- Carries the pinion that drives a boom by its rack, and is itself carried by a gearbox with a hollow shaft.
- Datum: the back face of the plate between them, forward positive.
- Gearbox: bore 25 mm, from -122 to -18 mm, keyway 8 mm wide. Its nearest bearing is inside.
- Pinion: bore 25 mm, seated from 12 to 68 mm, keyway 8 mm wide. In front is a recess 38 mm across and 4 mm deep. The teeth's middle is at 57 mm.
- The boom's wall slides past at 80 mm. Its rack reaches from there back to 50 mm, so it meets the teeth from 50 to 72 mm.
- Both neighbours must be fixed endways and come off for repair.
- Load: about 1 kN at the teeth in use, up to 6 kN and 180 N m if the boom jams. Pressure angle 20°.
- 40 a year.

The pinion overhangs, so bending decides the steel. In a jam the tooth force is 6 / cos 20° = 6.4 kN. It acts in the middle of the rack's contact, at 61 mm, which is 79 mm from the gearbox's mouth: 504 N m on 25 mm, or about 329 MPa, with 59 MPa of torsion. Mild steel would yield. Heat-treated 42CrMo4 bears it, and in normal use the stress is about a sixth of that.

The shaft is turned to 24.98 mm, so both neighbours slide on. Between them a 32 mm collar, from -18 to 12 mm, gives each a shoulder. A standard 25 mm circlip outside each hub holds it against the collar, so both come off without a press.

The key seats are 4 mm deep, for an 8 × 7 × 50 key in the pinion and an 8 × 7 × 90 key in the gearbox. Both open on the same side.

The shaft runs 4 mm past each circlip's seat. In front it ends flush with the pinion's face, 8 mm short of the boom.

The part in CadQuery (millimetres):

```python
"""Pinion shaft. z counts forward from the back of the saddle, the plate between gearbox and pinion."""

import cadquery as cq

# DIN 6885 A: wide, high, long, in_shaft
PINION_KEY = (8, 7, 50, 4)
HUB_KEY = (8, 7, 90, 4)
CLIP_25_GROOVE_D, CLIP_25_GROOVE_W = 23.9, 1.3  # DIN 471
LEAD_IN, SHAFT_END = 1, 4
REACH_BOX_HUB, REACH_BOX_BORE = 52, 25
BOX_FLANGE_OUT = 18
SADDLE_T = 40
PINION_W = 30
PINION_COLLAR_D = 32
PINION_OUT = 2
PINION_HUB_L = 30


def round_from(d, start, end):
    """A cylinder on the z axis."""
    return cq.Workplane("XY").workplane(offset=start).circle(d / 2).extrude(end - start)


def key_seat(key, shaft_d, z):
    wide, high, long, in_shaft = key
    return (
        cq.Workplane("YZ")
        .workplane(offset=shaft_d / 2 - in_shaft)
        .center(0, z)
        .slot2D(long, wide, 90)
        .extrude(high)
    )


def groove(root_d, start, end):
    return cq.Workplane("XY").workplane(offset=start).circle(root_d).circle(root_d / 2).extrude(end - start)


PINION_AT, PINION_SEAT_L = SADDLE_T + PINION_OUT - PINION_HUB_L, PINION_HUB_L + PINION_W - SHAFT_END
PINION_SHAFT_KEYS = {PINION_KEY: PINION_AT + PINION_SEAT_L / 2, HUB_KEY: -BOX_FLANGE_OUT - REACH_BOX_HUB}
PINION_SHAFT_CLIPS = (PINION_AT + PINION_SEAT_L, -BOX_FLANGE_OUT - 2 * REACH_BOX_HUB)
PINION_SHAFT_D = REACH_BOX_BORE - 0.02

front, rear = PINION_SHAFT_CLIPS
shaft = (
    round_from(PINION_SHAFT_D, rear - SHAFT_END, front + SHAFT_END)
    .edges("%CIRCLE")
    .chamfer(LEAD_IN)
    .union(round_from(PINION_COLLAR_D, -BOX_FLANGE_OUT, PINION_AT))
    .cut(groove(CLIP_25_GROOVE_D, front, front + CLIP_25_GROOVE_W))
    .cut(groove(CLIP_25_GROOVE_D, rear - CLIP_25_GROOVE_W, rear))
)
for key, z in PINION_SHAFT_KEYS.items():
    shaft = shaft.cut(key_seat(key, REACH_BOX_BORE, z))

result = shaft
```
